Inside a wind turbine's generator, twelve magnets turn with the shaft. We need the body that carries them and closes their magnetic circuit. Heights are from the magnets' middle.

The magnets are curved tiles, 30 mm high, 18.5 mm wide and 3.5 mm thick, with an inner radius of 40.75 mm. They are glued on with the shaft upright, north and south outward in turn, and each drives an estimated 1 T into its seat. 

The shaft's seat is 25.05 mm across, from -6.5 to 5.5 mm, and a 28 mm collar stops the part at 7.5 mm. Two fixed bearing bosses, 55 to 56 mm across, reach in from below to -6.5 mm and from above to 12 mm.

Braking puts 30 N m through the joint with the shaft. Speed may reach 1,400 rpm, and the air inside can be damp. 4,000 a year.

The magnets' flux must return through this part, so it has to be iron. It is also round all over, so it is turned from 11SMnPb30, a free-cutting steel, and zinc plated against damp.

The rim is 7 mm thick. Half of each magnet's flux turns either way in it, which gives about 1.3 T (1 T × 18.5 / 2 / 7). A 5 mm rim would have 1.85 T and begin to saturate.

Inside the rim only a web remains, from -5 to 7.5 mm. The hollows above and below it, 67.4 mm across, let the bearing bosses reach in, which keeps the generator short. The web clears the lower boss by 1.5 mm.

The 25 mm bore is a 0.05 mm press fit. It holds an estimated 200 N m (177 MPa × 785 mm² × 0.12 × 12.5 mm), so the 30 N m needs no key.

The magnets rest on a 1.5 mm ledge at the lower end while the glue cures.

The part in FreeCAD (millimetres):

```python
"""Rotor core."""

import math

import FreeCAD as App
import Part
from FreeCAD import Vector

EDGE, ROOT_RADIUS = 0.5, 1  # chamfers and inside corners of turned pieces
STATOR_BORE = 90
STACK = 30
AIR_GAP = 0.75
MAGNET_T = 3.5
GLUE = 0.05
MAGNET_R = STATOR_BORE / 2 - AIR_GAP
CORE_R = MAGNET_R - MAGNET_T - GLUE
CORE_RIM, CORE_LEDGE, CORE_BORE, CORE_HUB_Z = 7, 1.5, 25, (-5, 7.5)

rim, end = CORE_R - CORE_RIM, STACK / 2
bore, ledge, bottom = CORE_BORE / 2, CORE_R + CORE_LEDGE, -end - CORE_LEDGE
hub_low, hub_high = CORE_HUB_Z

rim_side = Part.makePolygon([Vector(x, 0, z) for x, z in (
    (rim, hub_low - ROOT_RADIUS), (rim, bottom + EDGE), (rim + EDGE, bottom),
    (ledge - EDGE, bottom), (ledge, bottom + EDGE), (ledge, -end), (CORE_R, -end),
    (CORE_R, end - EDGE), (CORE_R - EDGE, end), (rim + EDGE, end), (rim, end - EDGE),
    (rim, hub_high + ROOT_RADIUS))])
hub_side = Part.makePolygon([Vector(x, 0, z) for x, z in (
    (rim - ROOT_RADIUS, hub_high), (bore + EDGE, hub_high), (bore, hub_high - EDGE),
    (bore, hub_low + EDGE), (bore + EDGE, hub_low), (rim - ROOT_RADIUS, hub_low))])

# inside corners between hub and rim
mid = ROOT_RADIUS * (1 - math.sqrt(0.5))
root_high = Part.Arc(Vector(rim, 0, hub_high + ROOT_RADIUS),
                     Vector(rim - mid, 0, hub_high + mid),
                     Vector(rim - ROOT_RADIUS, 0, hub_high)).toShape()
root_low = Part.Arc(Vector(rim - ROOT_RADIUS, 0, hub_low),
                    Vector(rim - mid, 0, hub_low - mid),
                    Vector(rim, 0, hub_low - ROOT_RADIUS)).toShape()

section = Part.Face(Part.Wire(rim_side.Edges + [root_high] + hub_side.Edges + [root_low]))
core = section.revolve(Vector(0, 0, 0), Vector(0, 0, 1), 360)

result = core
Part.show(result)
```
